Turret of a floor robot: turns on the vertical base reducer, carries the shoulder drive. 300 a year, dry hall. Datum: floor and vertical axis; x forward, y sideways, mm.

- Base reducer: face z 160, pilot Ø199, fourteen M10 on Ø230.
- Gear Ø176, z 172–190; bearing Ø90, z 195–205; seal Ø75.
- Base motor: face z 244, x −108, pilot Ø110, M8 on Ø145; pinion Ø48.
- Shoulder axis: x 130, z 375. Reducer: face y −106, pilot Ø200 x 40, sixteen M10 on Ø220. Motor, opposite: face y −26, pilot Ø114.3, M12 on Ø200.
- Cable duct: z 226, M5 on Ø96. Cable mast: face y 0, M6 at radius 124.5 from the shoulder, 135° and 160°.
- Stop dog: face x 146, z 208, two M12, 25 kN.
- Shoulder motor's shaft seal: Ø70 x 10. Shoulder gauge pin: Ø6 at radius 139, 76°. Base grease nipple: M8 at x 20, y 72. Lifting frame: faces y ±127, M10 at x ±68, z 172.
- Shoulder buffers strike at radius 145, −56° and 216°: 60 kN.
- Shoulder torque 3,700 N m in an emergency stop, which can tilt the base flange by at least as much; in normal work the flange's tilt is 1,900 N m.

Two drives at right angles must stay true to each other under 3,700 N m, with closed grease rooms between them. One cored ductile iron casting, milled on five sides, gives that without welded seams; at 300 a year a pattern is affordable.

A Ø252 flange sits on the base reducer, and a body rises forward from it into a Ø266 drum. The drum is open at both ends: the reducer enters from one side and the motor from the other, with an iron wall between. Behind the reducer's pilot the grease room narrows to Ø182, so about 4 mm of iron remains beside the motor's M12 holes.

Behind the drum the body is cut away above the deck, which leaves room for the base motor and the cables. The buffers meet cast blocks with ribs that run out into the drum, so 60 kN doesn't hang on screws. The dog's head lies in a pocket 6 mm deep, which takes the side load off its two M12.

The part in build123d (millimetres):

```python
"""Turret."""

from dataclasses import dataclass
from functools import cache
from math import cos, radians, sin, tan
from build123d import *

PITCH = {3: 0.5, 4: 0.7, 5: 0.8, 6: 1, 8: 1.25, 10: 1.5, 12: 1.75, 14: 2, 25: 1.5}
CLEARANCE = {3: 3.4, 4: 4.5, 5: 5.5, 6: 6.6, 8: 9, 10: 11, 12: 13.5, 14: 15.5}  # ISO 273, medium
PRESS = 0.01  # the turret's bore is drawn so much wider than the ball bearing's outer ring
LEAD = 0.5  # lead-in chamfers
STOCK = 3  # on cast faces that are machined
DRAFT = 1.5
BLEND = 3  # in the inside corners of castings


def face_at(way, level, u=0, v=0):
    """A plane that looks along way. u and v are the two other coordinates, in the order x, y, z."""
    if isinstance(way, Plane):
        return Plane(way.from_local_coords((u, v, level)), way.x_dir, way.z_dir)
    sign = 1 if way[0] == "+" else -1
    return {"X": Plane((level, u, v), (0, 1, 0), (sign, 0, 0)),
            "Y": Plane((u, level, v), (1, 0, 0), (0, sign, 0)),
            "Z": Plane((u, v, level), (1, 0, 0), (0, 0, sign))}[way[1]]


def polar(r, angle, centre=(0, 0)):
    return centre[0] + r * cos(radians(angle)), centre[1] + r * sin(radians(angle))


def beside(r, across, angle, centre=(0, 0)):
    """r along the ray at that angle, and then across it, counterclockwise."""
    return polar(across, angle + 90, polar(r, angle, centre))


def circle_of(count, d, first=0, centre=(0, 0)):
    return [polar(d / 2, first + 360 * k / count, centre) for k in range(count)]


def clusters(groups, each, d, step, first, centre=(0, 0)):
    return [polar(d / 2, first + 360 * g / groups + step * (k - (each - 1) / 2), centre) for g in range(groups) for k in range(each)]


@dataclass
class Holes:
    """Holes that enter the face at level. With thread, they are tapped so deep; sink is a counterbore (d, height) above that face."""
    way: str | Plane
    level: float
    points: list
    d: float
    depth: float
    thread: float = 0
    sink: tuple = ()
    blind: bool = False
    reamed: bool = False

    @property
    def drill(self):
        return round(self.d - PITCH[self.d] + 0.001, 1) if self.thread else self.d

    def mouths(self, above=0):
        return [face_at(self.way, self.level, *p).offset(above).location for p in self.points]


def tapped(way, level, points, size, length, through=False, sink=()):
    return Holes(way, level, points, size, length if through else length + 3 * PITCH[size], length, sink, not through)


def bolted(way, level, points, size, grip, sink=()):
    return Holes(way, level, points, CLEARANCE[size], grip, sink=sink)


@dataclass
class Seat:
    """A round machined face at level, cleared to height above it. A fit is an H7 bore with a lead-in."""
    way: str | Plane
    level: float
    d: float
    height: float
    centre: tuple = (0, 0)
    fit: bool = False


@dataclass
class Land:
    """An oblong machined face at level, cleared to height above it."""
    way: str | Plane
    level: float
    size: tuple
    height: float
    centre: tuple = (0, 0)
    corner: float = 10


@dataclass(frozen=True)
class Frame:
    """A servo motor's standard flange and shaft."""
    side: float
    diagonal: float
    flange: float
    pilot: float
    pilot_h: float
    circle: float
    screw: int
    shaft: int
    shaft_l: float
    shoulder: float
    end_screw: int

    def holes(self, centre=(0, 0)):
        return circle_of(4, self.circle, 45, centre)


@dataclass(frozen=True)
class Cycloid:
    """A two-stage cycloidal reducer: the seat of its case on z = 0, the carrier's face toward +z."""
    name: str
    grams: int
    ratio: float
    d: float
    flange: float
    front: float
    pilot: float
    pilot_l: float
    carrier: float
    face: float
    rear: float
    bore: float


@dataclass(frozen=True)
class Gear:
    module: float
    teeth: int
    z0: float
    z1: float
    backlash: float = 0.04  # off each tooth, so twice this in a mesh; the flanks are ground after hardening

    @property
    def tip(self):
        return self.module * (self.teeth + 2)


@dataclass(frozen=True)
class Stop:
    """Two urethane buffers on the upper arm, with a cast lug between their backs. Their faces lie spread to each side of the angle middle."""
    hub: tuple
    middle: float
    spread: float
    r: float
    size: tuple
    seat: float

    def plane(self, way):
        """Under a buffer's face: x runs from its back to its face."""
        angle = self.middle + way * self.spread
        x, z = polar(1, angle + way * 90)
        return Plane(face_at("+Y", self.seat, *polar(self.r, angle, self.hub)).origin, (x, 0, z), (0, 1, 0))

    @property
    def bolt(self):
        return bolted("+Z", 10, [(10 - self.size[0], 0)], 6, 10, (11, self.size[2] - 10))


SHOULDER = (130, 375)  # J2: ahead of J1, above the floor
RANGE = {"J1": (-180, 180), "J2": (-108, 88), "J3": (-80, 158), "J4": (-180, 180), "J5": (-132, 132), "J6": (-360, 360)}
OVERRUN = 2  # degrees from the end of a range to its hard stop
GAUGE_PINS = {"J2": 6, "J3": 6, "J5": 4}  # at zero, a pin of this size slides through reamed holes in both links
FRAME_130 = Frame(130, 165, 12, 110, 5, 145, 8, 22, 58, 8, 6)
FRAME_180 = Frame(180, 226, 18, 114.3, 3, 200, 12, 35, 60, 5, 8)
J1_REDUCER = Cycloid("hollow cycloidal reducer, RV-100C size, 36.75:1, with main bearings and flanged sun gear", 19500, 36.75, 252, 63, 63, 199, 8, 176, 76, 8, 96)
J2_REDUCER = Cycloid("cycloidal reducer, RV-N type, 238 mm case, 156:1, with main bearings", 22100, 156, 238, 14, 24, 200, 40, 180, 32, 56, 50)
J1_BEARING = (70, 90, 10)
SEALS = {"J1": (60, 75, 8), "J2": (50, 70, 10), "J3": (35, 52, 7), "J4": (30, 40, 7)}  # DIN 3760
TURRET_Z = 160
J1_WHEEL, J1_PINION = Gear(2, 86, 3, 21), Gear(2, 22, 43, 65)
J1_MOTOR_AT = (-J1_WHEEL.module * (J1_WHEEL.teeth + J1_PINION.teeth) / 2, 0)
J1_INPUT_TOP = 12
CENTRE_GEAR_Z = TURRET_Z + J1_INPUT_TOP - J1_WHEEL.z0
TURRET_FLANGE, TURRET_DECK, MOTOR_PAD = (252, 184), 222, (132, 218, 244)
TURRET_ROWS = [(170, -124, 125, 248), (225, -126, 152, 234), (265, -112, 190, 216), (330, -68, 215, 206), (440, -8, 215, 200)]  # z, rear, front, width
NOOK = (42, -72)  # the J1 motor and the harness stand behind this x and beyond this y
DRUM_D, DRUM_FACE, J2_MOTOR_FACE, MOTOR_RECESS = 266, -106, -26, 232
LIFT_PADS, LIFT_PAD_FACE = [(-68, 172), (68, 172)], 127
DOG_FACE = 146
DOG_Z = 208
DOG_HEAD = (58, 26)
DOG_CORNER = 5
DOG_LUG = (6, 8)  # the dog's head lies so deep in a pocket with walls so thick
DOG_HOLES = circle_of(2, 34)
SCOOP = ((104, -97, 216), (58, 17, 22), (12, 27))  # centre, half axes, lean and turn
J2_STOP = Stop((0, 0), 90, 36, 145, (40, 44, 24), -133)
J2_ABUTMENTS = [(J2_STOP.middle + end + way * (J2_STOP.spread + OVERRUN), way, tail) for end, way, tail in zip(RANGE["J2"], (-1, 1), (44, 22))]
ABUTMENT = (118, 168, 22, -130)  # inner and outer radius, thickness at the tip, top
J2_ZERO = (139, 76)  # radius and angle of the gauge holes
DUCT_Z = TURRET_DECK + 4
DUCT_FOOT = (80, 6)
DUCT_BOLTS = bolted("+Z", DUCT_Z + DUCT_FOOT[1], circle_of(2, 96, 60), 5, DUCT_FOOT[1])
MAST_HOLES = [polar(124.5, a, SHOULDER) for a in (135, 160)]
GEAR_ROOM_D, GEAR_ROOM_TOP = 186, CENTRE_GEAR_Z + 26
TURRET_SOLE = Seat("-Z", TURRET_Z, 330, 6)
TURRET_PILOT = Seat("-Z", TURRET_Z + 9, J1_REDUCER.pilot, 9, fit=True)
TURRET_CEILING = Seat("-Z", GEAR_ROOM_TOP, 112, STOCK)
TURRET_BEARING = Seat("-Z", GEAR_ROOM_TOP + J1_BEARING[2] + 0.3, J1_BEARING[1] + PRESS, J1_BEARING[2] + 0.3, fit=True)  # the outer ring slides in
TURRET_SEAL = Seat("-Z", TURRET_BEARING.level + 10, SEALS["J1"][1], 10, fit=True)
TURRET_CASE = tapped("-Z", TURRET_Z, clusters(2, 7, 230, 22.5, 90), 10, 17.5)
TURRET_PAD = Land("+Z", MOTOR_PAD[2], (150, 137), 6, J1_MOTOR_AT)
TURRET_J1_PILOT = Seat("+Z", MOTOR_PAD[2] - 6, FRAME_130.pilot, 6, J1_MOTOR_AT, True)
TURRET_PINION = Seat("+Z", TURRET_Z + 8, 50, TURRET_J1_PILOT.level - TURRET_Z - 8, J1_MOTOR_AT)
TURRET_J1_MOTOR = tapped("+Z", MOTOR_PAD[2], FRAME_130.holes(J1_MOTOR_AT), 8, 18)
TURRET_NIPPLE = tapped("+Z", TURRET_DECK - 3, [(20, 72)], 8, 26, True, (18, 4))
TURRET_DUCT = tapped("+Z", DUCT_Z, DUCT_BOLTS.points, 5, 12)
TURRET_FACE = Seat("-Y", DRUM_FACE, J2_REDUCER.d + 6, DRUM_FACE - ABUTMENT[3], SHOULDER)
TURRET_J2_PILOT = Seat("-Y", DRUM_FACE + J2_REDUCER.pilot_l + 2, J2_REDUCER.pilot, J2_REDUCER.pilot_l + 2, SHOULDER, True)
J2_CASE_HOLES = circle_of(16, 220, 11.25)
TURRET_J2_CASE = tapped("-Y", DRUM_FACE, [(SHOULDER[0] + x, SHOULDER[1] + z) for x, z in J2_CASE_HOLES], 10, 19)
TURRET_ZERO = Holes("-Y", DRUM_FACE + 1, [polar(*J2_ZERO, SHOULDER)], GAUGE_PINS["J2"], 28, reamed=True)
TURRET_LIFT_PADS = {way: Land(way, sign * LIFT_PAD_FACE, (200, 44), STOCK, (0, LIFT_PADS[0][1])) for way, sign in (("-Y", -1), ("+Y", 1))}
TURRET_LIFT_HOLES = {way: tapped(way, pad.level, LIFT_PADS, 10, 14) for way, pad in TURRET_LIFT_PADS.items()}
TURRET_RIM = Seat("+Y", 0, DRUM_D + 4, STOCK, SHOULDER)
TURRET_J2_FLOOR = Seat("+Y", J2_MOTOR_FACE, MOTOR_RECESS - 3, STOCK, SHOULDER)
TURRET_MOTOR_PILOT = Seat("+Y", J2_MOTOR_FACE - 4, FRAME_180.pilot, 4, SHOULDER, True)
TURRET_J2_SEAL = Seat("+Y", TURRET_MOTOR_PILOT.level - SEALS["J2"][2], *SEALS["J2"][1:], SHOULDER, True)
TURRET_J2_MOTOR = tapped("+Y", J2_MOTOR_FACE, FRAME_180.holes(SHOULDER), 12, 20)
TURRET_MAST = tapped("+Y", 0, MAST_HOLES, 6, 12)
TURRET_DOG_LAND = Land("+X", DOG_FACE, (DOG_HEAD[0] + 0.3, DOG_HEAD[1] + 10), DOG_LUG[0] + 2, (0, DOG_Z - 4.9), DOG_CORNER)
TURRET_DOG = tapped("+X", DOG_FACE, [(y, DOG_Z) for y, _ in DOG_HOLES], 12, 20)
TURRET_CUTS = [TURRET_SOLE, TURRET_PILOT, TURRET_CEILING, TURRET_BEARING, TURRET_SEAL, TURRET_CASE, TURRET_PAD, TURRET_J1_PILOT,
               TURRET_PINION, TURRET_J1_MOTOR, TURRET_NIPPLE, TURRET_DUCT, TURRET_FACE, TURRET_J2_PILOT, TURRET_J2_CASE, TURRET_ZERO,
               *TURRET_LIFT_PADS.values(), *TURRET_LIFT_HOLES.values(), TURRET_RIM, TURRET_J2_FLOOR, TURRET_MOTOR_PILOT,
               TURRET_J2_SEAL, TURRET_J2_MOTOR, TURRET_MAST, TURRET_DOG_LAND, TURRET_DOG]


def outline(plane, points, radius=0):
    with BuildSketch(plane) as sketch:
        area = sum(a[0] * b[1] - b[0] * a[1] for a, b in zip(points, [*points[1:], points[0]]))
        Polygon(*(points if area > 0 else points[::-1]), align=None)
        if radius:
            fillet(sketch.vertices(), radius)
    return sketch.sketch


def disc(plane, d, bore=0):
    with BuildSketch(plane) as sketch:
        Circle(d / 2)
        if bore:
            Circle(bore / 2, mode=Mode.SUBTRACT)
    return sketch.sketch


def oblong(plane, width, height, radius):
    with BuildSketch(plane) as sketch:
        RectangleRounded(width, height, radius) if radius else Rectangle(width, height)
    return sketch.sketch


def spin(points, plane=Plane.XY, mode=Mode.ADD, radius=0):
    """Revolves (r, z) points about the plane's normal."""
    return revolve(outline(Plane(plane.origin, plane.x_dir, -plane.y_dir), list(dict.fromkeys(points)), radius), Axis(plane.origin, plane.z_dir), mode=mode)


def draft_ends(parting, width, height):
    """Trims the piece that is being built to an oblong that narrows both ways from the mould's parting."""
    extrude(oblong(parting, width, height, 0), 140, both=True, taper=DRAFT, mode=Mode.INTERSECT)


def swarf(cut):
    """What a face, seat or pattern of holes takes away."""
    with BuildPart(mode=Mode.PRIVATE) as tool:
        if isinstance(cut, Land):
            extrude(oblong(Plane.XY, *cut.size, cut.corner), cut.height + 1)
        elif isinstance(cut, Seat):
            r, h = cut.d / 2, cut.height
            spin([(0, 0), (r, 0), *([(r, h - LEAD), (r + LEAD, h), (0, h)] if cut.fit else [(r, h + 1), (0, h + 1)])])
        else:
            r, core, full = cut.d / 2, cut.drill / 2, cut.thread or cut.depth
            mouth = [(0, cut.sink[1]), (cut.sink[0] / 2, cut.sink[1]), (cut.sink[0] / 2, 0)] if cut.sink else [(0, 0)]
            point = [(core, -full), (core, -cut.depth), (0, -cut.depth - core * tan(radians(20)))] if cut.blind else [(0, -full)]
            spin([*mouth, (r, 0), (r, -full), *point])
    return [tool.part.moved(place) for place in (cut.mouths() if isinstance(cut, Holes) else [face_at(cut.way, cut.level, *cut.centre).location])]


def machine(*cuts):
    """Takes the faces and seats, then the holes, out of the piece that is being built."""
    for kinds in ((Land, Seat), Holes):
        if tools := [tool for cut in cuts if isinstance(cut, kinds) for tool in swarf(cut)]:
            add(tools, mode=Mode.SUBTRACT)


def valleys(shape):
    """The sharp inside corners of a casting."""
    sides = {}
    for side in shape.faces():
        for e in side.edges():
            sides.setdefault(e, []).append(side)
    return [e for e, (a, *b) in sides.items() if b and a.normal_at(e @ 0.5).cross(b[0].normal_at(e @ 0.5)).dot(e % 0.5) < -0.4]


def abutment_outline(y, shrunk, inset, angle, way, tail):
    """What a J2 buffer meets: a face on the ray at that angle, backed by a rib that runs out into the drum."""
    inner, outer = ABUTMENT[0] - shrunk / 3 + inset, ABUTMENT[1] - shrunk - inset
    block = [beside(r, way * across, angle, SHOULDER) for r, across in ((inner, inset), (outer, inset), (outer, ABUTMENT[2] - inset))]
    rib = [polar(r, angle + way * turn_by, SHOULDER) for r, turn_by in ((inner + 11 - 2 * inset, tail - inset), (inner, tail - inset), (inner, tail / 2))]
    return outline(face_at("-Y", y), block + rib, 2)


def duct_foot(plane, margin=0):
    with BuildSketch(plane) as sketch:
        Circle(DUCT_FOOT[0] / 2 + margin)
        SlotCenterPoint((0, 0), DUCT_BOLTS.points[0], 16 + 2 * margin)
    return sketch.sketch


@cache
def turret_body():
    sole = TURRET_Z - 6
    with BuildPart() as body:
        for z, rear, front, width in TURRET_ROWS:
            with BuildSketch(face_at("+Z", z, (rear + front) / 2)):
                SlotOverall(front - rear, width)
        loft()
        # the far half and the nook are open above the deck
        extrude(oblong(face_at("+Y", 0, 0, TURRET_DECK + 200), 600, 400, 0), 140, taper=-DRAFT, mode=Mode.SUBTRACT)
        extrude(oblong(face_at("+Z", TURRET_DECK, NOOK[0] - 150, NOOK[1] + 100), 300, 200, 30), 300, mode=Mode.SUBTRACT)
        with BuildPart(mode=Mode.PRIVATE) as scoop:
            Sphere(1, rotation=(0, 0, -90))
            scale(by=SCOOP[1])
        add(Pos(SCOOP[0]) * Rot(Z=SCOOP[2][1]) * Rot(Y=SCOOP[2][0]) * scoop.part, mode=Mode.SUBTRACT)
        # J1 flange, with the pads for a lifting frame
        extrude(disc(face_at("+Z", sole), TURRET_FLANGE[0]), TURRET_FLANGE[1] - sole)
        extrude(oblong(face_at("+Y", 0, 0, 170), 150, 28, 4), LIFT_PAD_FACE + 1.8, both=True, taper=1)
        for x, z in LIFT_PADS:
            extrude(oblong(face_at("+Y", 0, x, z), 36, 32, 5), LIFT_PAD_FACE + 2, both=True, taper=1)
        draft_ends(face_at("-Y", 0, 0, sole + 250.5), 600, 500)
        # pad of the J1 motor, on the pinion's boss
        extrude(disc(face_at("+Z", TURRET_Z + 2, *J1_MOTOR_AT), 76), MOTOR_PAD[1] - TURRET_Z)
        extrude(oblong(face_at("+Z", MOTOR_PAD[1], *J1_MOTOR_AT), MOTOR_PAD[0], MOTOR_PAD[0], 14), MOTOR_PAD[2] - MOTOR_PAD[1] + STOCK)
        extrude(duct_foot(face_at("+Z", TURRET_DECK - 4), 3), DUCT_Z - TURRET_DECK + 4)
        # shoulder drum with the lug for the gauge pin, and the dog's lug
        track, (r, angle) = TURRET_ZERO.level, J2_ZERO
        spin([(0, -STOCK), (DRUM_D / 2 - 1, -STOCK), (DRUM_D / 2, 0), (DRUM_D / 2 - 3, STOCK - DRUM_FACE), (0, STOCK - DRUM_FACE)], face_at("-Y", 0, *SHOULDER))
        loft([oblong(face_at("-Y", y, *polar(reach - 14, angle, SHOULDER)).rotated((0, -angle, 0)), 28, 16, 6)
              for y, reach in ((track - 1, r + 7), (track + 14, r + 8), (track + 30, 126))], ruled=True)
        depth, wall = DOG_LUG
        extrude(oblong(face_at("+Y", 0, DOG_FACE + depth - 20, DOG_Z + wall / 2), 40, DOG_HEAD[1] + wall, 3), DOG_HEAD[0] / 2 + wall, both=True, taper=DRAFT)
        fillet([e for e in valleys(body.part) if e.center().Y < NOOK[1] + 10 and e.center().Z > TURRET_DECK + 10 and e.length > 80], BLEND)
        with BuildSketch(face_at("-Y", track, *SHOULDER)):  # the buffers' way, from one abutment round to the other
            Circle(ABUTMENT[1] + 7)
            Polygon((0, 0), *(polar(300, end + 3 * way) for end, way, _ in J2_ABUTMENTS[::-1]), align=None, mode=Mode.SUBTRACT)
            Circle(DRUM_D / 2 + 1)
            Circle(TURRET_FACE.d / 2 - 0.5, mode=Mode.SUBTRACT)
        extrude(amount=10, mode=Mode.SUBTRACT)
        for abutment in J2_ABUTMENTS:
            loft([abutment_outline(y, shrunk, inset, *abutment) for y, shrunk, inset in ((ABUTMENT[3], 0, 1), (DRUM_FACE + 8, 0, 0), (DRUM_FACE + 44, 42, 0))], ruled=True)
    return body.part


@cache
def turret_room():
    """The J1 gear room, and the J2 reducer's and motor's rooms"""
    with BuildPart() as room:
        r, top = GEAR_ROOM_D / 2, GEAR_ROOM_TOP
        spin([(0, TURRET_Z - 6), (r + 1, TURRET_Z - 6), (r, top - 3), (r - 4, top + 1), (54, top + 1), (52, top - 2), (34, top - 2), (33, DUCT_Z + 1), (0, DUCT_Z + 1)])
        wall, floor, r = DRUM_FACE + J2_REDUCER.rear + 5, J2_MOTOR_FACE + 2, J2_REDUCER.pilot / 2 - STOCK
        step = TURRET_J2_PILOT.level + 2  # behind the pilot the room narrows, and leaves a closed wall round the motor's screws
        spin([(0, DRUM_FACE - 4), (r, DRUM_FACE - 4), (r - 1, step), (r - 6, step + 2), (r - 6.5, wall - 4), (r - 10, wall), (29, wall), (29, floor),
              (MOTOR_RECESS / 2, floor), (MOTOR_RECESS / 2 + 1, 4), (0, 4)], face_at("+Y", 0, *SHOULDER))
    return room.part


with BuildPart() as turret:
    add(turret_body())
    add(turret_room(), mode=Mode.SUBTRACT)
    machine(*TURRET_CUTS)

result = turret.part
```
